A push-pull link works the upper arm of a painting robot. It is a steel box tube, 50 × 45 outside, 3 mm wall, outer corner radius 6, with one of these ends welded in at top and bottom.

Measure from the pin's centre along the link. The tube starts at 115 mm. On the pin sits a spherical bearing with an outer ring of 35 × 12, which has to be centred in the part's thickness and be replaceable without pressing tools on the robot. At the top the eye works in a slot 54 mm wide, with spacers beside the bearing. The link pushes and pulls with 11.4 kN at worst. A welding jig sets the distance between the two pins. 300 robots, 600 pieces a year.

The end has to weld to the tube, so I choose S235 and mill it from flat bar. A forging die wouldn't pay at 600 a year, and the load doesn't ask for one.

The eye has a 26 mm radius and is 24 thick, which leaves 15 mm each side in the slot. The bearing goes in from one face into a 35 H7 bore, against a shoulder with a 32 mm hole, and a circlip in a 37 × 1.6 groove holds it. The bore is deep enough to put the 12 mm ring in the middle. Beside the bearing some 420 mm² of steel remain, so 11.4 kN gives 27 MPa.

Behind the eye a neck of 30 × 24 leads to a block that ends in a collar with the tube's full 50 × 45 section. The tube butts against it at 115 mm, and the weld runs round that joint. Without the collar the block's sloping flanks would leave only 44.7 × 45 there, and two of the tube's 3 mm walls would find just 0.4 mm of steel to butt against. The collar starts only at 111 mm, because the link dips into a notch in the shoulder's top deck when the lower arm leans back 50° with the upper arm raised 45°. There the collar passes 2.5 mm above the notch's floor; full width from 105 mm would cut 2 mm into its edge. An 18 mm plug enters the tube with 0.2 mm of play on each side. It holds the eye straight for tacking, while the jig sets the length.

CAD program (CadQuery, mm):

```python
"""Link eye."""

import math
import cadquery as cq


def polar(r, angle, about=(0, 0)):
    return about[0] + r * math.cos(math.radians(angle)), about[1] + r * math.sin(math.radians(angle))


LEAD_IN = 0.5
LINK_SECTION, LINK_END = (50, 45, 3, 6), 115  # depth, width, wall, corner
LINK_COLLAR = 4  # length of the tube's full section before the joint; a longer one nears the top deck
# An outline is a list of circles (x, y, r), anticlockwise, r negative in a hollow corner.
LINK_EYE = [(0, 0, 26), (48, -45, -30), (80, -45, -30), (LINK_END + 12, -19, 6), (LINK_END + 12, 19, 6), (80, 45, -30), (48, 45, -30)]
EYE_T, GE20 = 24, (20, 35, 16, 12, 29)  # ISO 12240 spherical plain bearing: bore, outside, widths, ball
CIRCLIP_GROOVE = (37, 1.6)  # DIN 472, 35 x 1.5


def sketch_of(outline, plane):
    """The closed outline: an arc on each circle and a tangent to the next."""
    following = outline[1:] + outline[:1]
    normals = [math.degrees(math.atan2(b[1] - a[1], b[0] - a[0]) - math.acos((a[2] - b[2]) / math.dist(a[:2], b[:2]))) for a, b in zip(outline, following)]
    sketch = cq.Workplane(plane).moveTo(*polar(outline[0][2], normals[-1], outline[0]))
    for a, b, before, after in zip(outline, following, normals[-1:] + normals[:-1], normals):
        sweep = (after - before) % 360 - 360 * (a[2] < 0)
        sketch = sketch.threePointArc(polar(a[2], before + sweep / 2, a), polar(a[2], after, a))
        sketch = sketch.lineTo(*polar(b[2], after, b))
    return sketch.close()


def link_plug():
    deep, wide, wall, corner = LINK_SECTION
    gap = wall + 0.2
    return (
        cq.Workplane("YZ", origin=(LINK_END, 0, 0))
        .rect(deep - 2 * gap, wide - 2 * gap)
        .extrude(30)
        .edges("|X")
        .fillet(corner + 1 - gap)
    )


deep, wide = LINK_SECTION[:2]
part = sketch_of(LINK_EYE, "XY").extrude(wide / 2, both=True)
part = part.union(cq.Workplane("YZ", origin=(LINK_END - LINK_COLLAR, 0, 0)).rect(deep, wide).extrude(LINK_COLLAR))

for side in (1, -1):
    cheek = (
        cq.Workplane("XY")
        .box(LINK_END - 12 + 40, 80, 40 - EYE_T / 2)
        .translate(((LINK_END - 12 - 40) / 2, 0, side * (40 + EYE_T / 2) / 2))
    )
    part = part.cut(cheek)

around_plug = cq.Workplane("YZ", origin=(LINK_END, 0, 0)).rect(80, 80).extrude(30).cut(link_plug())
part = part.cut(around_plug)

# bearing seat with its lead-in, shoulder and circlip groove
top, seat, groove = EYE_T / 2, GE20[1] / 2, CIRCLIP_GROOVE[0] / 2
bore = (
    cq.Workplane("XZ")
    .polyline([
        (0, -top - 1),
        (16, -top - 1),
        (16, -GE20[3] / 2),
        (seat, -GE20[3] / 2),
        (seat, GE20[3] / 2),
        (groove, GE20[3] / 2),
        (groove, GE20[3] / 2 + CIRCLIP_GROOVE[1]),
        (seat, GE20[3] / 2 + CIRCLIP_GROOVE[1]),
        (seat, top - LEAD_IN),
        (seat + LEAD_IN, top),
        (0, top),
    ])
    .close()
    .revolve(360, (0, 0, 0), (0, 1, 0))
)
result = part.cut(bore)
```
